A brass spray tip is held on each nozzle of a wall-washing drone by a cap that the operator changes with gloved fingers, 2,000 a year. From the end of the nozzle's nose, a 3 mm plain pilot and then an M18 × 1.5 male thread run back 14 mm in all to a wider grip, and the tip's flange, 16 mm across and 2 mm thick, ends 2.6 mm in front, pressed on a 12.3 mm rubber washer; from there the tip is 10 mm across and 14 mm long, with a flat fan of spray leaving its end. The pressure is 3.5 bar, and the liquid is detergent or thinned water-based paint.

At 3.5 bar the washer's 12.3 mm circle pushes the tip out with 0.35 × 119 mm² = 42 N, which a plastic thread holds easily. Acetal is chosen because it takes a clean thread and hardly swells in water. The nose is acetal too, and acetal rubs and wears more on itself than on metal, but a thread that is only turned by hand now and then bears that.

The tip's flange seats 15.6 mm inside the cap. The mouth then ends 1 mm short of the nozzle's grip, so the cap always tightens on the washer. A 10.2 mm hole passes the tip.

A thin shroud carries on round the tip, to 25 mm overall. The tip still stands 4.6 mm proud of it, so the fan spreads without touching the cap.

Eight ribs, 28.4 mm across their crests at the mouth, suit gloved fingers. The body is moulded with a cored hole, and the M18 × 1.5 thread is tapped afterwards.

CAD program (CadQuery, mm):

```python
"""Nozzle cap. Its mouth lies on z = 0 and the spray leaves toward +z; once fitted, the end of the nozzle's nose lies at z = 13."""

import cadquery as cq

RUN_OUT = 1.7
THREAD_LEAD = 2  # pitches: a spigot's pilot and a socket's counterbore, which clear the mate's run-out
LONGEST_RUN_OUT, LONGEST_LEAD = 4.8, 4.5  # mm: a coarse thread is cut slowly and needs no more
SEAL_SQUEEZED = 1.6
PIPE_PITCH = 1.5
NOSE_D = 18
NOSE_L = 14
SEAL_RECESS = 1
TIP_FLANGE_T = 2
TIP_D = 10
NOZZLE_CAP_L = 25


def run_out(pitch):
    return min(RUN_OUT * pitch, LONGEST_RUN_OUT)


def thread_lead(pitch):
    return min(THREAD_LEAD * pitch, LONGEST_LEAD)


def tapped_line(d, pitch, depth):
    """(radius, depth) points from the mouth to the floor of a cored hole that is threaded after moulding."""
    r, core, start, end = d / 2, (d - pitch) / 2, thread_lead(pitch), depth - run_out(pitch)
    return [(r + 0.5, 0), (r + 0.2, start), (r, start), (r, end), (core, end), (core - 0.03, depth)]


def grip_ribs(r0, r1, z0, z1, count, width=2.6):
    """Ribs round a cap or sleeve, their crests falling from r0 at z0 to r1 at z1."""
    rib = (
        cq.Workplane("XY", origin=(0, 0, z0))
        .moveTo(r0 - 1.2, 0)
        .rect(2.4, width)
        .workplane(offset=z1 - z0)
        .moveTo(r1 - 1.2, 0)
        .rect(2.4, width / 2)
        .loft()
    )
    return [rib.rotate((0, 0, 0), (0, 0, 1), 360 * k / count) for k in range(count)]


CAP_SEAT = NOSE_L - 1 - SEAL_RECESS + SEAL_SQUEEZED + TIP_FLANGE_T

r, hole = NOSE_D / 2, TIP_D / 2 + 0.1
part = (
    cq.Workplane("XZ")
    .polyline([
        *tapped_line(NOSE_D, PIPE_PITCH, CAP_SEAT),
        (hole, CAP_SEAT),
        (hole, CAP_SEAT + 2.4),
        (r - 1.2, CAP_SEAT + 2.4),
        (r - 1, NOZZLE_CAP_L),
        (r + 1, NOZZLE_CAP_L),
        (r + 2.8, CAP_SEAT + 1),
        (r + 3.2, 0),
    ])
    .close()
    .revolve(360, (0, 0, 0), (0, 1, 0))
)
for rib in grip_ribs(r + 5.2, r + 4.6, 0, CAP_SEAT, 8):
    part = part.union(rib)

result = part
```
